Between the oil seal and the water seals of a plunger pump lies a drained space, and this part keeps the seals on both sides of it in place. The space is a well 30 mm in diameter. On its floor, the datum, an oil seal 28 mm wide ends flush. At 19 mm a seal case begins, with a 20 × 26 mm lip seal in a pocket open to the rear; feed water at up to 4 bar pushes the seal back with about 90 N. A 20 mm plunger runs through the middle, carrying a 24 mm disc that moves between 3.4 and 11.4 mm from the floor. Drips, sometimes hot and soapy, must get out through a slot at least 12 mm wide along the bottom of the well. We use 24,000 a year.

The part is a spacer with openings: a ring in front to hold the lip seal, and legs that carry its 90 N to the floor of the well. It is injection moulded in acetal.

It is 18.8 mm long, so 0.2 mm of play remains and it never holds the seal case off its seat. The front lip has a 21 mm bore, which clears the plunger and covers most of the seal's heel. Behind it the bore opens to 26 mm and more, 1 mm clear of the moving disc.

Four windows, one every 90° and each 14 mm wide, let drips out however the part is turned. They are open at the rear end, so the core forms them along the pull without slides. The outside is 29.8 mm with 0.6° of draft, and the gate sits on a flat 0.5 mm deep, so its stub can't touch the well.

The windows are this wide because nothing sets or keeps the part's turn, so a leg can stand over the slot. With windows of 10 mm, the legs would be 12.8 mm wide at the floor and 13.6 mm at the ring, slightly more than the slot at either place. Such a leg would shut it, and water could then rise to the oil seal. With 14 mm, the legs are 8.7 mm wide at the floor and 9.6 mm at the ring. One that stands in the middle of the slot leaves at least 1 mm open on each side; the four carry the 90 N at about 2 MPa.

The part in OpenSCAD (millimetres):

```openscad
// Seal retainer.

$fn = 96;
eps = 0.01;

FRONT = 132;
WELL_D = 30;
WELL_X = 110;
DRAIN_W = 14;  // leaves legs narrower than the well's slot, so that none can shut it
GLAND_SPIGOT = 3;
RETAINER_PLAY = 0.2;
RETAINER_L = FRONT - GLAND_SPIGOT - WELL_X - RETAINER_PLAY;
RETAINER_D = WELL_D - 0.2;
RETAINER_DRAFT = 0.6;
GATE_FLAT = 0.5;

function slope(angle) = tan(angle);

RETAINER_BORE = [[13.2, 0], [13, RETAINER_L - 2], [10.5, RETAINER_L - 2], [10.5, RETAINER_L]];

drain_h = RETAINER_L - 3;
drain_top = DRAIN_W / 2 - drain_h / slope(88);

module body() {
    rotate_extrude()
        offset(r = -0.8) offset(delta = 0.8)  // the bore's inner corner
            polygon(concat(RETAINER_BORE, [
                [RETAINER_D / 2 - RETAINER_L * slope(RETAINER_DRAFT), RETAINER_L],
                [RETAINER_D / 2, 0]
            ]));
}

// a flat that keeps the gate's stub off the well's wall
module gate_face() {
    translate([0, RETAINER_D / 2 - GATE_FLAT, 0])
        rotate([RETAINER_DRAFT, 0, 0])
            translate([-WELL_D, 0, -WELL_D])
                cube([2 * WELL_D, WELL_D, 2 * WELL_D]);
}

module drain() {
    rotate([90, 0, 0])
        linear_extrude(height = 2 * WELL_D, center = true)
            polygon([
                [-DRAIN_W / 2, -eps], [DRAIN_W / 2, -eps],
                [DRAIN_W / 2, 0], [drain_top, drain_h],
                [-drain_top, drain_h], [-DRAIN_W / 2, 0]
            ]);
}

difference() {
    body();
    gate_face();
    for (angle = [45, 135])  // four windows, one every 90 degrees
        rotate([0, 0, angle]) drain();
}
```
